This plate bridges the two yokes of a robot's elbow and carries the forearm's roll actuator. One a year.

- Datum: the actuator's axis on the plate's underside; the elbow's axis runs along x, 52 mm below.
- Yokes: 3 mm plates that stand against the two ends, at x = −52 and x = 49. Each has 4.5 mm holes at y = 0 and ±18, and takes 4 mm dowels, 10 mm long, at y = ±30, all 56 mm from the elbow's axis. Both yokes must stand parallel, or the elbow binds.
- Actuator on top: 80 mm across, four M4 threads, 7 mm deep, on a 50 mm circle at 45°. Its cable bore, 14.6 mm, must stay open.
- Below, the elbow's joint comes within 4.5 mm of the underside.
- Load: the elbow's peak torque, 92 N m.
- Outdoors, dusty.

The plate must hold screws in its edges and set two yokes square. I cut it by laser from 8 mm 6061-T6, 101 × 72 mm. That thickness puts the M4 edge threads in mid-plane with 2 mm of metal on each side.

The laser leaves 1 mm extra on each of the two ends, which are then milled to the 101 mm. A lean of 0.1 mm over an 8 mm edge would shift a yoke by 0.7 mm at the elbow's axis, and the milling also fixes the yokes' spacing.

Dowels take the torque. If one yoke had to carry it all, each of its dowels would see 92 / 0.060 = 1,530 N. On 4 mm × 7 mm of depth that is 55 MPa. They are pressed into 3.98 mm holes, so they stay with the plate when a yoke comes off.

The actuator is screwed on from below through four 4.5 mm holes. M4 × 14 button screws enter it by 6 mm, and their low heads fit the 4.5 mm gap. A 28 mm hole keeps the cable bore open.

CAD program (CadQuery, mm):

```python
"""Cross plate. Its two ends are milled: they set the yokes square, and their spacing."""

import cadquery as cq

YOKE_X = 49
YOKE_T = 3
CROSS_T = 8
CROSS_HALF = 36
ACTUATOR_REAR_PCD = 50
SIZE_20_FT = 8
SMALL_JOINT_LENGTH = 88
COVER_T = 5
PITCH = {3: 0.5, 4: 0.7, 5: 0.8, 6: 1, 8: 1.25, 12: 1, 22: 1.5}
CLEAR = {3: 3.4, 4: 4.5, 5: 5.5, 6: 6.6}
DOWEL_L = 10
DOWEL_TIGHT = 3.98

YOKE_SCREWS = [(y, 0) for y in (-18, 0, 18)]
YOKE_DOWELS = [(y, 0) for y in (-30, 30)]  # they carry the elbow's torque; both are tight in this plate, and in each yoke one enters a hole and the other a slot
YOKE_BACK = YOKE_X - SIZE_20_FT - SMALL_JOINT_LENGTH - COVER_T

plate = (
    cq.Workplane("XY")
    .moveTo((YOKE_BACK + YOKE_X) / 2, 0)
    .rect(YOKE_X - YOKE_BACK, 2 * CROSS_HALF)
    .moveTo(0, 0)
    .circle(14)
    .polarArray(ACTUATOR_REAR_PCD / 2, 45, 360, 4)
    .circle(CLEAR[4] / 2)
    .extrude(CROSS_T)
)

for x, way in ((YOKE_BACK, -1), (YOKE_X, 1)):
    end = cq.Plane(origin=(x, 0, CROSS_T / 2), xDir=(0, 1, 0), normal=(way, 0, 0))
    plate = (
        plate.copyWorkplane(cq.Workplane(end))
        # Blind threads, with the core drilled three pitches deeper.
        .pushPoints(YOKE_SCREWS)
        .hole(4, 10)
        .pushPoints(YOKE_SCREWS)
        .hole(4 - PITCH[4], 10 + 3 * PITCH[4])
        .pushPoints(YOKE_DOWELS)
        .hole(DOWEL_TIGHT, DOWEL_L - YOKE_T + 2)
    )

result = plate
```
